- Holds one lithium backup cell behind a robot's connector plate.
- Cell: 14.5 mm diameter, 25 mm long, 10 g, with leads at one end. It lies parallel to the plate on a 3 mm rubber pad, 14 x 10 mm, that sits in the holder.
- Plate: 5 mm steel, can be tapped.
- A second cell lies beside it, 21 mm from centre to centre.
- The cell must come out by hand, without tools, and stay put while the robot accelerates.
- Its ends must not touch metal.
- 400 a year.

A spring clip lets the cell be changed without tools. It is cut by laser from 0.5 mm stainless steel 304 and folded over a small former, and needs no coating.

The two jaws stand 13.9 mm apart, so a 14.5 mm cell opens each by 0.3 mm. With the floor bending along, that takes about 7 N a jaw and stresses the sheet to about 130 MPa, so it springs back. Friction then holds far more than the cell's 0.1 N of weight. The tips flare outward to lead the cell in, and at about 18 mm overall they stay clear of the next clip.

The jaws are only 14 mm long, so the cell's ends stand 5.5 mm outside them. Beyond the jaws the floor narrows to two 8 mm tabs. Each takes an M3 button-head screw, 32 mm apart, where a driver passes beside the jaws. A cap head would be 3 mm high, level with the cell's underside, and start only 0.75 mm beyond the cell's end, so a cell pushed in slightly off centre could touch it. A button head, 1.65 mm high, stays 1.35 mm below the cell wherever it lies.

The model, in CadQuery:

```python
"""Cell clamp."""

import cadquery as cq

CLEARANCE = {3: 3.4, 4: 4.5, 5: 5.5, 6: 6.6, 8: 9, 10: 11, 12: 13.5}
CELL_D = 14.5
CELL_CLAMP_T = 0.5
CELL_CLAMP_LENGTH = 40
CELL_CLAMP_SCREWS = [(-16, 0), (16, 0)]  # button heads stay below the cell's ends


def folded(line, t):
    """The section of a folded sheet, with sharp corners: line is its middle."""
    points = [cq.Vector(*p) for p in line]
    ways = [(b - a).normalized() for a, b in zip(points, points[1:])]
    left, right = [], []
    for p, before, after in zip(points, [ways[0], *ways], [*ways, ways[-1]]):
        shift = cq.Vector(0, 0, 1).cross(before + after) * (t / 2 / (1 + before.dot(after)))
        left.append(p + shift)
        right.append(p - shift)
    return left + right[::-1]


CELL_JAW = (CELL_D - 0.6 + CELL_CLAMP_T) / 2  # the jaws spring open round the cell
CELL_CLAMP_LINE = [(way * y, z) for way in (-1, 1) for y, z in ((CELL_JAW, CELL_CLAMP_T / 2), (CELL_JAW, 14.5), (CELL_JAW + 1.5, 18))[::way]]

clamp = (
    cq.Workplane("YZ", origin=(-CELL_CLAMP_LENGTH / 2, 0, 0))
    .polyline(folded(CELL_CLAMP_LINE, CELL_CLAMP_T))
    .close()
    .extrude(CELL_CLAMP_LENGTH)
)

# each inside radius is one thickness
clamp = clamp.edges("|X").edges(">>Z[1] or >>Z[2]").fillet(CELL_CLAMP_T)
clamp = clamp.edges("|X").edges(">>Z[0] or >>Z[-3]").fillet(2 * CELL_CLAMP_T)

# leaves two tabs for the screws
clamp = clamp.cut(cq.Workplane("XY").rarray(34, 18, 2, 2).rect(20, 10).extrude(20))

clamp = clamp.cut(
    cq.Workplane("XY")
    .pushPoints(CELL_CLAMP_SCREWS)
    .circle(CLEARANCE[3] / 2)
    .extrude(CELL_CLAMP_T)
)

result = clamp
```
